Design the bar that carries two needles up and down in an overlocker.

The datum is the bar's lower end near mid-stroke; heights run along the bar. It slides in two bronze bushes of 6 mm bore, at 33.9 to 43.9 and 91.1 to 101.1 mm, and must stay guided by both. From the datum it moves 13.9 mm up and 12.5 mm down, 1,300 times a minute. A drive block clamps on the plain bar at 57.4 to 65.4 mm.

The needle clamp slips over the lowest 11.9 mm, and an M3 screw enters through its left wall at 5.9 mm. The needle shanks, 2.04 mm across, stand 1.5 mm to each side of the axis. Their butts rest on the bar: the right one at 0, the left one at 1.6 mm.

Needle thrust is up to 30 N. At the top of the stroke the cover leaves room up to 128 mm. Oil is added by hand. Yearly need: 60,000.

Wear in the bushes and a true stop for each needle decide this bar. I use C45, sawn, milled and tapped while soft, then hardened and ground to 5.96 mm, which leaves 0.04 mm in the bushes.

The length is 112 mm. At the bottom of the stroke the top end stands at 99.5 mm, so 8.4 mm still runs in the upper bush. At the top it reaches 125.9 mm, inside the cover.

Half of the lower end is milled back by 1.6 mm, with the step on the bar's axis. Each shank spans 0.5 to 2.5 mm from the axis, so each butt lands wholly on its own level.

An M3 thread crosses the bar at 5.9 mm for the clamp's screw. About 11 mm² of steel remains beside it, which carries 30 N at 3 MPa. The bar weighs 24 g, which keeps its inertia force below 7 N.

The model, in CadQuery:

```python
"""Needle bar."""

import cadquery as cq

PLAY = 0.04
NEEDLE_STEP = 1.6
NEEDLE_W = 33.1
CLAMP_SCREW = 39

NEEDLE_BAR_D = 6
NEEDLE_BAR_L = 112

# Ground bar; half of its lower end is cut back to the axis, as the higher stop
# for the left needle's butt. Here +X points to the left needle
bar = cq.Workplane("XY").circle((NEEDLE_BAR_D - PLAY) / 2).extrude(NEEDLE_BAR_L)
flat = cq.Workplane("XY").box(
    NEEDLE_BAR_D, 2 * NEEDLE_BAR_D, NEEDLE_STEP, centered=(False, True, False)
)

# Cross hole for the clamp screw
screw_hole = (
    cq.Workplane("YZ", origin=(0, 0, CLAMP_SCREW - NEEDLE_W))
    .circle(3 / 2)
    .extrude(4, both=True)
)

result = bar.cut(flat).cut(screw_hole)
```
